Tightened to 4.5 Nm with a PZ2 or 5.5 mm blade driver, this M5 screw closes a surge protector's wire terminal. Its head bears on a copper saddle with a 5.3 mm hole, or on a 2 mm thick busbar fork with a 6 mm slot laid on the saddle. Measured down from the saddle's top, the moving clamp's 4 mm of thread lies at 10.4 to 14.4 mm when open and at 2.0 to 6.0 mm when shut, and a copper tongue that may bend upward under load lies at 14.7 mm. Above the saddle there is room 10 mm across up to a 6.8 mm driver well, whose edge is 7.7 mm up. The screw must stay captive under that edge, yet run out of the open clamp before it can push the housing off. The yearly need is 120,000.

At 4.5 Nm the pull is 4.5 / (0.2 x 0.005) = 4.5 kN, or 317 MPa on M5's 14.2 mm². I cold-head the screw from 23MnB4, roll the thread, harden it to class 8.8 and zinc-plate it.

The 9.5 mm head cannot pass the 6.8 mm well, and it bears 1.75 mm on each side of a fork's slot. It is 3.5 mm high, which leaves 4.2 mm of lift.

The shank is 14.5 mm long. Without a fork it fills the open clamp's thread, leaves it after 4.1 mm of lift, and stands 0.2 mm above the tongue to back it if it bends. A fork lifts it by 2 mm, so it then starts in about half of that thread and no longer backs the tongue.

Under the head, 1 mm stays unthreaded at 4.48 mm, the diameter from which M5 is rolled. The cross recess is 2.2 mm deep and leaves 1.3 mm of head beneath it.

The model, in FreeCAD:

```python
"""Terminal screw."""

import FreeCAD as App
import Part
from FreeCAD import Vector

SADDLE_H = 14.7
M5 = 5
HEAD_D, HEAD_H, NECK_D, NECK_L = 9.5, 3.5, 4.48, 1
SCREW_L = SADDLE_H - 0.2  # its tip backs an overloaded tongue
CROSS_L, CROSS_W, CROSS_CORE, CROSS_DEPTH = 6, 1.2, 2.1, 2.2  # for PZ2 or a 5.5 blade; straight walls
EDGE = 0.5


def turned(points):
    """A piece revolved about z from its half section."""
    section = Part.makePolygon([Vector(x, 0, z) for x, z in points + points[:1]])
    return Part.Face(section).revolve(Vector(0, 0, 0), Vector(0, 0, 1), 360)


HEAD_SECTION = [(HEAD_D / 2, 0), (HEAD_D / 2, HEAD_H - EDGE), (HEAD_D / 2 - EDGE, HEAD_H), (0, HEAD_H)]

screw = turned([(0, -SCREW_L), (M5 / 2 - 0.5, -SCREW_L), (M5 / 2, 0.5 - SCREW_L), (M5 / 2, -NECK_L), (NECK_D / 2, -NECK_L),
                (NECK_D / 2, 0), *HEAD_SECTION])

floor = HEAD_H - CROSS_DEPTH
slot_x = Part.makeBox(CROSS_L, CROSS_W, CROSS_DEPTH, Vector(-CROSS_L / 2, -CROSS_W / 2, floor))
slot_y = Part.makeBox(CROSS_W, CROSS_L, CROSS_DEPTH, Vector(-CROSS_W / 2, -CROSS_L / 2, floor))
corners = [(CROSS_CORE, 0), (0, CROSS_CORE), (-CROSS_CORE, 0), (0, -CROSS_CORE), (CROSS_CORE, 0)]
core = Part.Face(Part.makePolygon([Vector(x, y, floor) for x, y in corners])).extrude(Vector(0, 0, CROSS_DEPTH))
cross = slot_x.multiFuse([slot_y, core]).removeSplitter()

result = screw.cut(cross).removeSplitter()
Part.show(result)
```
